Pupils hold a small wired remote in one hand; this is the lower half of its case, closing the bottom, front and back. From the centre of its underside, four press-in M3 standoffs for 4.2 mm holes stand at x = ±33, y = ±19 mm and hold a 78 x 50 x 1.6 mm circuit board with its lower face at 6 mm. A supply jack 9 mm wide and 11 mm high is soldered on top of the board, with its mouth at x = 0, y = -28.5, and goes in with it from above. The upper half is 58 mm wide, leaves 83 mm between its end walls and has its inner face at 20.1 mm, with bends of 1.5 mm inside radius where that face meets the end walls. Production is 500 a year, without money for a mould.

With front, back and bottom to close, a plain channel does the job: one laser-cut blank of 1.5 mm aluminium with two bends, where a moulded shell would need a mould.

The channel is 58 mm across its walls, flush with the upper half. It is 82.4 mm long and 19.8 mm high, which leaves 0.3 mm at each end and above the walls, so the halves close on the standoffs and not on their edges.

The jack reaches into the front wall, so that wall has a 10 mm wide notch, 0.5 mm clear on each side and below. It is open at the top, because a closed hole would stop the board with its jack from dropping in. The walls' upper corners are rounded to 2 mm to clear the bends inside the upper half, which square corners would foul by 0.2 mm. The case is powder coated, with the standoffs' holes masked so that they grip bare metal.

The part in OpenSCAD (millimetres):

```openscad
// Remote tray. Floor, front and back of the remote.

$fn = 96;
eps = 0.01;

STANDOFF_D = 4.2;  // M3 self-clinching standoffs and their holes, which are kept free of powder
CORNER_R = 2;
PCB_T = 1.6;
// two crossed channels of sheet, bent to a radius of their thickness
CASE_L = 86;
CASE_W = 58;
CASE_T = 1.5;
CASE_PLAY = 0.3;
// from the sheets' outer faces; the board is clamped between them
TRAY_STANDOFF_H = 6;
LID_STANDOFF_H = 14;
REMOTE_BOARD_TOP = TRAY_STANDOFF_H + PCB_T;
CASE_H = REMOTE_BOARD_TOP + LID_STANDOFF_H;
TRAY_L = CASE_L - 2 * (CASE_T + CASE_PLAY);
TRAY_H = CASE_H - CASE_T - CASE_PLAY;
REMOTE_SCREW_X = 66;
REMOTE_SCREW_Y = 38;
WINDOW_PLAY = 0.5;
WINDOW_R = 0.8;
JACK_W = 9;
NOTCH_W = JACK_W + 2 * WINDOW_PLAY;
NOTCH_Z = REMOTE_BOARD_TOP - WINDOW_PLAY;

// Rectangle that stands on y = 0, with its two lower corners round.
module round_bottom(w, h, r) {
    hull() {
        for (x = [-1, 1])
            translate([x * (w / 2 - r), r])
                circle(r);
        translate([-w / 2, r])
            square([w, h - r]);
    }
}

// Sheet bent to a U that stands on z = 0, with its section in the YZ plane and round corners on its walls.
module channel(span, height, length) {
    intersection() {
        rotate([90, 0, 90])
            linear_extrude(length + 2 * eps, center = true)
                difference() {
                    round_bottom(span, height + eps, 2 * CASE_T);
                    translate([0, CASE_T])
                        round_bottom(span - 2 * CASE_T, 2 * height, CASE_T);
                }
        translate([0, 0, height])
            rotate([-90, 0, 0])
                linear_extrude(span + 2 * eps, center = true)
                    round_bottom(length, height + eps, CORNER_R);
    }
}

// Notch outline, flared to round the corners at the wall's top edge.
module notch() {
    translate([0, NOTCH_Z])
        round_bottom(NOTCH_W, TRAY_H - NOTCH_Z + eps, WINDOW_R);
    difference() {
        translate([-NOTCH_W / 2 - WINDOW_R, TRAY_H - WINDOW_R])
            square([NOTCH_W + 2 * WINDOW_R, WINDOW_R + eps]);
        for (x = [-1, 1])
            translate([x * (NOTCH_W / 2 + WINDOW_R), TRAY_H - WINDOW_R])
                circle(WINDOW_R);
    }
}

difference() {
    channel(CASE_W, TRAY_H, TRAY_L);
    for (x = [-1, 1], y = [-1, 1])
        translate([x * REMOTE_SCREW_X / 2, y * REMOTE_SCREW_Y / 2, -eps])
            cylinder(d = STANDOFF_D, h = CASE_T + 2 * eps);
    // notch for the supply jack
    rotate([90, 0, 0])
        linear_extrude(CASE_W)
            notch();
}
```
